- Returns coolant from a radiator to the engine's pump, at 1 bar.
- Datum: the middle of the radiator stub's mouth; x toward the engine, y to the far side, z up.
- The pump's inlet mouth is at (825, 340, 318) and faces +y.
- At both mouths a rubber hose bridges a 16 mm gap and covers 62 mm of pipe. The first 20 mm of that is a separate steel end, 70 mm outside and 64 mm inside.
- Branches: a 12 mm drain nipple at x = 105, toward −y; a 16 mm heater nipple, pointing down, at x = 685.
- A stay on the engine holds the pipe at x = 705, y = 570, z = 0.
- Keep clear of the engine's front foot (x = 505 to 705, out to y = 342) and of a guard floor at z = 101.
- The engine rocks on rubber mounts. 400 pipes a year.

The pipe has to get from the middle of the radiator to a pump inlet that faces outward, past the engine's foot and under the guard.

One mandrel-bent S235 tube, about 1.56 m long, does this without joints on the way. It is 70 × 3 mm like its turned ends, so the butt welds run flush. Pressure asks little: 0.1 × 32 / 3 = 1 MPa.

All four bends have a 105 mm radius, one and a half diameters, so one tool makes them. Two of 68° carry the pipe out to y = 570, nearly 200 mm outside the foot. The slanting run between them comes closest, about 125 mm from the foot's front corner. Two of 90° lift it and turn it into the pump. The low run stays level at z = 0, with 66 mm to the guard above.

Next to each end at least 88 mm stays straight, so the hoses sit on round, straight tube. The 12 and 16 mm nipple holes are drilled after bending, both in straight lengths. Tube and nipples are powder coated together.

CAD program (build123d, mm):

```python
"""Bottom water pipe, in the product's frame: the brief's datum lies at (-405, 60, 442), and the axes point the same way."""

import math
from build123d import *

X, Y, Z = Vector(1, 0, 0), Vector(0, 1, 0), Vector(0, 0, 1)
CUT = Mode.SUBTRACT
HEATER_TAIL_D = 16
FAN_Z = 1162
COOLER = Pos(0, 0, FAN_Z)
COOLER_TURNED = COOLER * Rot(180, 0, 0)  # half a turn about the fan's axis takes the radiator's top stub to its bottom one
WATER_D = 70
PIPE_WALL = 3
WATER_PORT = (-60, 720)
WATER_STUB_END = -405
JOINT_GAP = 16
PIPE_END_L = 20  # a turned end carries the bead of each pipe; it is butt welded on and the seam dressed
SHAFT_Z = 715
ENGINE = Pos(0, 0, SHAFT_Z)
PUMP_INLET = Vector(420, 400, 45)
AXES = {"X": X, "Y": Y, "Z": Z}


def spot(axis, u, v, along):
    """A point from its place along an axis and the two other coordinates, in the order x, y, z."""
    return Vector(*{"X": (along, u, v), "Y": (u, along, v), "Z": (u, v, along)}[axis])


def bent_line(points, radii, closed=False):
    """Straights through the points, with an arc of the given radius in each corner."""
    points, corners, edges = [Vector(p) for p in points], [], []
    for k, (p, r) in enumerate(zip(points, radii)):
        if r and (closed or 0 < k < len(points) - 1):
            a, b = (points[k - 1] - p).normalized(), (points[(k + 1) % len(points)] - p).normalized()
            half = math.acos(a.dot(b)) / 2
            corners.append((p + a * (r / math.tan(half)), p + (a + b).normalized() * (r / math.sin(half) - r), p + b * (r / math.tan(half))))
        else:
            corners.append((p,))
    for corner, following in zip(corners, corners[1:] + [corners[0] if closed else None]):
        if len(corner) == 3:
            edges.append(Edge.make_three_point_arc(*corner))
        if following and (following[0] - corner[-1]).length > 1e-6:
            edges.append(Edge.make_line(corner[-1], following[0]))
    return Wire(edges)


def rounds(axis, places, d, start, end, mode=Mode.ADD):
    """Round bosses of diameter d along an axis."""
    faces = [Face(Wire.make_circle(d / 2, Plane(spot(axis, *p, min(start, end)), z_dir=AXES[axis]))) for p in places]
    extrude(faces, abs(end - start), AXES[axis], mode=mode)


def holes(axis, places, d, start, end):
    rounds(axis, places, d, start, end, CUT)


def turned(profile, at=(0, 0, 0), way=X, mode=Mode.ADD):
    """A body of revolution; each corner is (along, radius) or (along, radius, fillet)."""
    plane = Plane(at, z_dir=way)
    corners = [plane.from_local_coords((c[1], 0, c[0])) for c in profile]
    revolve(Face(bent_line(corners, [c[2] if len(c) > 2 else 0 for c in profile], True)), Axis(at, way), mode=mode)


def stepped(steps, at=(0, 0, 0), way=X, mode=Mode.ADD):
    """A solid shaft from (start, diameter, end, diameter, end, ...)."""
    profile = [(s, d / 2) for a, d, b in zip(steps[::2], steps[1::2], steps[2::2]) for s in (a, b)]
    turned([(steps[0], 0), *profile, (steps[-1], 0)], at, way, mode)


def piped(points, d, bend, bore=0, mode=Mode.ADD):
    """A tube, hose or rod through the points, with bends of one radius."""
    plane = Plane(points[0], z_dir=Vector(points[1]) - Vector(points[0]))
    section = Face(Wire.make_circle(d / 2, plane), [Wire.make_circle(bore / 2, plane)] if bore else [])
    sweep(section, bent_line(points, [bend] * len(points)), mode=mode)


def pipe_mouths(way):
    """Both ends of a pipe, each with the way into it."""
    return [(way[0], (way[1] - way[0]).normalized()), (way[-1], (way[-2] - way[-1]).normalized())]


def between_ends(way):
    """The bent tube of a pipe, between its two welded ends."""
    first, last = (mouth + inward * PIPE_END_L for mouth, inward in pipe_mouths(way))
    return [first, *way[1:-1], last]


def at(frame, *point):
    """A point of a module in the product's frame."""
    return (frame * Pos(*point)).position


BOTTOM_WATER = [at(COOLER_TURNED, x, y, WATER_PORT[1]) for x, y in ((WATER_STUB_END + JOINT_GAP, WATER_PORT[0]), (-210, WATER_PORT[0]), (20, -630), (PUMP_INLET.X, -630))]
BOTTOM_WATER += [at(ENGINE, PUMP_INLET.X, 630, PUMP_INLET.Z), at(ENGINE, PUMP_INLET + Y * JOINT_GAP)]
WATER_BEND = 105
DRAIN_NIPPLE = at(COOLER_TURNED, -300, *WATER_PORT)
HEATER_NIPPLE = Vector(280, BOTTOM_WATER[2].Y, BOTTOM_WATER[2].Z)  # on the pipe's axis
NIPPLE_D = 12

with BuildPart() as pipe:
    piped(between_ends(BOTTOM_WATER), WATER_D, WATER_BEND, WATER_D - 2 * PIPE_WALL)
    holes("Y", [(DRAIN_NIPPLE.X, DRAIN_NIPPLE.Z)], NIPPLE_D, DRAIN_NIPPLE.Y - WATER_D, DRAIN_NIPPLE.Y)
    stepped((0, HEATER_TAIL_D, WATER_D), HEATER_NIPPLE, -Z, CUT)

result = pipe.part
```
